This is the forward skin of a small aircraft's pod, between a rear section that ends at y 104 and a removable nose cone from y 362 (mm forward of the spar, heights from the belly); the outside is a half ellipse on a flat base, 135 half-wide and 166 high at y 104, 138 and 168 at y 150, and shrinking ahead of that along an ellipse of half-axis 338. It stands on a floor whose top is at height 1 and on a front frame at y 354 to 357 with its top at 115, and takes the rear section's 7 mm lip inside its edge. A hatch rests at height 118, pulled by about 15 N of suction, with two hooks at (±86, 125) and two M3 thumb screws at (±60, 315); battery and boards pass the opening, and twelve are needed a year.

The skin curves both ways and carries bosses, ears and a lip, so for twelve a year I print it from nylon powder and need no mould. The air load is small, and the skin is 0.8 mm.

Below, a flange 6 mm wide and 1 mm thick gives glue area on the floor. It stops short of the rear joint to leave room for the incoming lip. Above, a rim 1.2 mm thick and about 8 mm wide carries the hatch and leaves the rest open. At the front frame the rim thickens into a bridge that is glued to the frame's top.

The hooks catch under ears 3 mm thick. The thumb screws go into bosses of 8.6 mm with 4 mm holes for heat-set inserts, since threads in nylon would wear. A 5 mm lip reaches into the nose cone with 0.3 mm of gap, so the cone slides on and off.

The part in build123d (millimetres):

```python
"""Nose shell."""

import math
from functools import cache
from build123d import *

GLUE = 0.1  # bond line
SKIN = 0.8
HALF_SPAN = 800
WING_Z = 388.5
ROOT_DEPTH, TIP_DEPTH = 59, 10
ROOT_CHORD, TIP_CHORD = 300, 140
CAMBER = 0.02
TRAILING_EDGE = 1.2
SPAR_AT = 0.3  # share of the chord
COVER_GAP = 0.3
INSERT_D = 4
BELLY_Z = 265
POD_W, POD_H = 276, 168
STERN_W, STERN_H = 110, 108
NOSE_Y, CROWN_Y, STERN_Y = 480, 150, -220
NOSE_REACH = 338  # half axis of the nose's ellipse
POD_WALL = 1
POD_SEAM_Y, LAP = 104, 7  # the printer's room sets this seam
CONE_Y, CONE_LAP = 362, 5  # the nose cone comes off for the camera and the steering
CONE_LUG_Y, CONE_LUG_IN, CONE_LUG = (378, 452), 8, (6.4, 7.5)
DECK_H, RIM_W, RIM_T = 118, 8, 1.2  # the hatch's seat
FLANGE_W = 6
WING_GAP = 0.3
HATCH_HOOKS, HATCH_SCREWS = [(-86, 125), (86, 125)], [(-60, 315), (60, 315)]
EAR_R = 6.3
EAR_T = 3
BOSS_D = 8.6
NOSE_FACE = 2
FLOOR_T = 1
PLY = 3
FRONT_FRAME_Y = 357
FRAME_TOP = 115
SADDLE_H = 84
SIDES = (-1, 1)


def slab(x0, x1, y0, y1, z0, z1):
    """A box between those planes."""
    return Solid.make_box(x1 - x0, y1 - y0, z1 - z0, Plane((x0, y0, z0)))


def rod(d, start, end):
    """A cylinder from one point to another."""
    way = Vector(end) - Vector(start)
    return Solid.make_cylinder(d / 2, way.length, Plane(start, z_dir=way))


def chord(x):
    return ROOT_CHORD + (TIP_CHORD - ROOT_CHORD) * abs(x) / HALF_SPAN


def depth(x):
    return ROOT_DEPTH + (TIP_DEPTH - ROOT_DEPTH) * abs(x) / HALF_SPAN


def foil(x, u, side):
    """A point of the NACA four-digit section at share u of the chord; side 1 is the top, -1 the bottom, 0 the mean line."""
    half = 5 * depth(x) * (0.2969 * math.sqrt(u) - 0.126 * u - 0.3516 * u**2 + 0.2843 * u**3 - 0.1036 * u**4) + u * TRAILING_EDGE / 2
    mean = 4 * CAMBER * chord(x) * (u * (1 - u) - SPAR_AT * (1 - SPAR_AT))
    return Vector(x, chord(x) * (SPAR_AT - u), mean + side * half)


def foil_at(x, y, side):
    return foil(x, SPAR_AT - y / chord(x), side)


def foil_wire(x, inset):
    """The section at x, that far inside the skin."""
    last = 1 - inset / depth(x) if inset > 0 else 1
    shares = [(1 - math.cos(math.pi * k / 14)) / 2 for k in range(1, 12)] + [(0.89 + last) / 2, last]

    def inside(u, side):
        way = (foil(x, u + 1e-4, side) - foil(x, u - 1e-4, side)).normalized()
        return foil(x, u, side) + Vector(0, -way.Z, way.Y) * side * inset

    points = [*(inside(u, 1) for u in shares[::-1]), foil(x, 0, 0) - Vector(0, 1.5 * inset, 0), *(inside(u, -1) for u in shares)]
    steps = [0, 0.8, *range(2, 25), 25.2, 26]
    return Wire([Edge.make_spline(points, parameters=steps), Edge.make_line(points[-1], points[0])])


@cache
def wing_body(stations, inset=0):
    return Solid.make_loft([foil_wire(x, inset) for x in stations], ruled=True)


FAR = 500


def pod_size(y, inset=0):
    """Half width and height of the pod at y, that far inside the skin: an ellipsoid ahead of the crown, an S-curve behind."""
    def skin(y):
        if y > CROWN_Y:
            full = math.sqrt(1 - ((y - CROWN_Y) / NOSE_REACH) ** 2)
            return POD_W / 2 * full, POD_H * full
        full = (1 + math.cos(math.pi * (CROWN_Y - y) / (CROWN_Y - STERN_Y))) / 2
        return (STERN_W + (POD_W - STERN_W) * full) / 2, STERN_H + (POD_H - STERN_H) * full

    return tuple(here - inset * math.hypot(1, ahead - behind) for behind, here, ahead in zip(skin(y - 0.5), skin(y), skin(y + 0.5)))


def pod_half_width(y, height):
    a, b = pod_size(y)
    return a * math.sqrt(1 - (height / b) ** 2)


def pod_stations(y0, y1):
    """Sections from y0 to y1, closer toward the nose."""
    ys = [STERN_Y + (CROWN_Y - STERN_Y) * k / 10 for k in range(10)] + [CROWN_Y + NOSE_REACH * math.sin(k / 9) for k in range(12)]
    return [y0, *([y for y in ys if y0 + 4 < y < y1 - 4] or [(y0 + y1) / 2]), y1]


@cache
def pod_body(y0, y1, inset=0):
    wires = []
    for y in pod_stations(y0, y1):
        a, b = pod_size(y, inset)
        dome = Edge.make_ellipse(b, a, Plane((0, y, 0), (0, 0, 1), (0, 1, 0)), -90, 90)
        wires.append(Wire([dome, Edge.make_line(dome @ 1, dome @ 0)]))
    return Solid.make_loft(wires)


def plan(points):
    """A face in plan: a smooth line through the right side's points (x, y), and its mirror image."""
    with BuildSketch() as face:
        with BuildLine():
            Spline(points)
            Spline([(-x, y) for x, y in points])
            for x, y in (points[0], points[-1]):
                Line((-x, y), (x, y))
        make_face()
    return face.sketch


def wing_room(gap):
    return Pos(0, 0, WING_Z - BELLY_Z) * wing_body((-POD_W, 0, POD_W), -gap)


@cache
def deck_opening():
    """What is open under the hatch and the wing: all but a rim, and ears for the hatch's hooks and screws."""
    edge = [(pod_half_width(y, DECK_H) - RIM_W - more, y) for y, more in ((84, 0), (150, 0), (215, 0), (270, 0), (315, 1), (348, 3), (367, 6))]
    saddle = [(pod_half_width(y, WING_Z - BELLY_Z + foil_at(75, y, -1).Z) - RIM_W - 6, y) for y in (-105, -70, -30, 10, 45)]
    with BuildPart() as opening:
        with BuildSketch(Plane.XY.offset(SADDLE_H)):
            add(plan(saddle + edge))
            with Locations(*HATCH_HOOKS, *HATCH_SCREWS):
                Circle(EAR_R, mode=Mode.SUBTRACT)
        extrude(amount=DECK_H + RIM_T + 0.5 - SADDLE_H)
    return opening.part


CONE_SCREWS = [(side * pod_size(y, CONE_LUG_IN)[0], y) for y in CONE_LUG_Y for side in SIDES]


@cache
def pod_shell(wall):
    """The three sections of the shell in one: open below, at the stern, and under the hatch and the wing."""
    flange_ys = pod_stations(STERN_Y + 2 * PLY + 2, NOSE_Y - 1)
    with BuildPart() as flange:  # lies on the floor
        with BuildSketch():
            with Locations((0, (flange_ys[0] + flange_ys[-1]) / 2)):
                Rectangle(FAR, flange_ys[-1] - flange_ys[0] - 0.2)
            add(plan([(pod_size(y, FLANGE_W)[0], y) for y in flange_ys]), mode=Mode.SUBTRACT)
            with Locations((0, POD_SEAM_Y + LAP / 2)):
                Rectangle(FAR, LAP + 2, mode=Mode.SUBTRACT)
        extrude(amount=FLOOR_T + POD_WALL)
    with BuildPart() as lugs:  # for the nose cone's screws
        with BuildSketch():
            with Locations(*[(x + math.copysign(CONE_LUG_IN, x), y) for x, y in CONE_SCREWS]):
                SlotCenterToCenter(2 * CONE_LUG_IN, CONE_LUG[0])
        extrude(amount=FLOOR_T + CONE_LUG[1])
    with BuildPart() as room:
        add(pod_body(STERN_Y - 1, NOSE_Y - NOSE_FACE, wall))
        add(lugs.part, mode=Mode.SUBTRACT)
        add([*flange.solids(), slab(-FAR, FAR, 0, FAR, DECK_H - RIM_T, FAR), wing_room(WING_GAP + RIM_T)], mode=Mode.SUBTRACT)
        add(slab(-FAR, FAR, -120, 1, DECK_H - RIM_T, FAR), mode=Mode.SUBTRACT)
        add(deck_opening())
        add(slab(-FAR, FAR, FRONT_FRAME_Y - PLY - 2, CONE_Y - 1, FRAME_TOP + GLUE, FAR), mode=Mode.SUBTRACT)  # the bridge on the front frame
        add([rod(BOSS_D, (x, y, DECK_H - 8), (x, y, DECK_H)) for x, y in HATCH_SCREWS], mode=Mode.SUBTRACT)
        add([rod(2 * EAR_R - 0.4, (x, y, DECK_H - EAR_T), (x, y, DECK_H)) for x, y in HATCH_HOOKS], mode=Mode.SUBTRACT)
    with BuildPart() as shell:
        add(pod_body(STERN_Y, NOSE_Y))
        add([slab(-FAR, FAR, -FAR, FAR, -1, FLOOR_T), slab(-FAR, FAR, -120, FAR, DECK_H, FAR), wing_room(WING_GAP)], mode=Mode.SUBTRACT)
        add(room.part, mode=Mode.SUBTRACT)
    return shell.part


def lip(seam, length, inset):
    """Reaches forward from that seam, under the next section's skin."""
    start = seam - 3.5
    with BuildPart() as strip:
        add(pod_body(start, seam + length, inset))
        add(pod_body(start, seam, POD_WALL / 2))
        add(pod_body(start - 1, seam + length + 1, inset + POD_WALL), mode=Mode.SUBTRACT)
        add(slab(-FAR, FAR, -FAR, FAR, FLOOR_T + 2, DECK_H - RIM_T - 2), mode=Mode.INTERSECT)
    return strip.part


with BuildPart() as shell:
    add(pod_shell(SKIN))
    split(bisect_by=Plane.XZ.offset(-POD_SEAM_Y), keep=Keep.BOTTOM)
    split(bisect_by=Plane.XZ.offset(-CONE_Y), keep=Keep.TOP)
    add(lip(CONE_Y, CONE_LAP, SKIN + COVER_GAP))
    with Locations(*[(x, y, DECK_H) for x, y in HATCH_SCREWS]):
        Hole(INSERT_D / 2, 6.8)

result = shell.part
```
